The lift ram of a stacker truck, single-acting with a stroke of 750 mm, needs its pressure tube: oil at up to 7.5 MPa below the piston, air above it, 100 a year. Measured from the tube's lower end, a base with a 59.9 mm spigot fills the first 26 mm, and the piston, 59.9 mm across and 45 mm high with a lip seal 8 to 17 mm above its underside, starts on it; at the top of the stroke it meets a gland whose 61.9 mm spigot is 39 mm long, carries an O-ring and is screwed to a collar of 70.2 mm bore, 20 mm high. The air needs an M5 breather, the piston goes in from the top, and its seal must not be cut on the way.

Spigot, stroke, piston and gland add up to the length: 26 + 750 + 45 + 39 = 860 mm. Cylinder tube of 60 mm bore and 70 mm outside can be bought honed to H8, so the long running surface needs no work. Its hoop stress is 7.5 × 30/5 = 45 MPa, and S355 welds to base and collar.

Only the mouth is bored, to 62 mm over the top 54 mm, once the collar is on. It does two jobs. It seats the gland's O-ring, and it lets the piston's seal pass the breather's hole without touching it. A 14° ramp then leads the seal into the honed bore, and another at the top leads in the O-ring.

At full stroke the seal stays 9 mm below the ramp. The M5 breather sits at 813 mm, just under the gland. If the piston is driven against the gland with 21 kN, the 4 mm wall there sees 26 MPa.

The model, in FreeCAD:

```python
"""Cylinder barrel."""

import FreeCAD as App
import Part
from FreeCAD import Vector

G2 = 1.9
G25 = 25.4
FAR = Vector(0, 1, 0)
FLOOR_Z = 60
FOOT_Z = FLOOR_Z + G2
FOOT_TOP = FOOT_Z + G25
LIFT_DOWN, LIFT_UP = -230, 1270  # travel of the forks from where they are drawn
BARREL_D = 70
BARREL_BORE = 60
BARREL_L = 860
BASE_L = 85
BASE_SPIGOT = 26
BARREL_Z = FOOT_TOP + BASE_L
BARREL_TOP = BARREL_Z + BARREL_L
PISTON_H = 45
PISTON_Z = BARREL_Z + BASE_SPIGOT - LIFT_DOWN / 2
GLAND_SPIGOT = BARREL_TOP - (PISTON_Z + PISTON_H + LIFT_UP / 2)


def turned(profile):
    """Revolves a half section of (radius, z) about Z."""
    points = [Vector(r, 0, z) for r, z in profile]
    half = Part.Face(Part.makePolygon(points + points[:1]))
    return half.revolve(Vector(0, 0, 0), Vector(0, 0, 1), 360)


def thread(at, along, m, depth):
    """A tapped hole, drawn at the thread's major diameter."""
    return Part.makeCylinder(m / 2, depth + 2, at - along * 2, along)


MOUTH_R, MOUTH_L, RAMP_L = BARREL_BORE / 2 + 1, GLAND_SPIGOT + 15, 4  # the piston's seal passes the breather untouched, then runs down a 14 degree ramp
BARREL = [
    (BARREL_BORE / 2, 0),
    (BARREL_D / 2, 0),
    (BARREL_D / 2, BARREL_L),
    (MOUTH_R + 1, BARREL_L),
    (MOUTH_R, BARREL_L - RAMP_L),
    (MOUTH_R, BARREL_L - MOUTH_L),
    (BARREL_BORE / 2, BARREL_L - MOUTH_L - RAMP_L),
]
BREATHER_Z = BARREL_L - GLAND_SPIGOT - 8
breather = thread(Vector(0, -BARREL_D / 2, BREATHER_Z), FAR, 5, 5)  # vents the room above the piston

result = turned(BARREL).cut(breather)
Part.show(result)
```
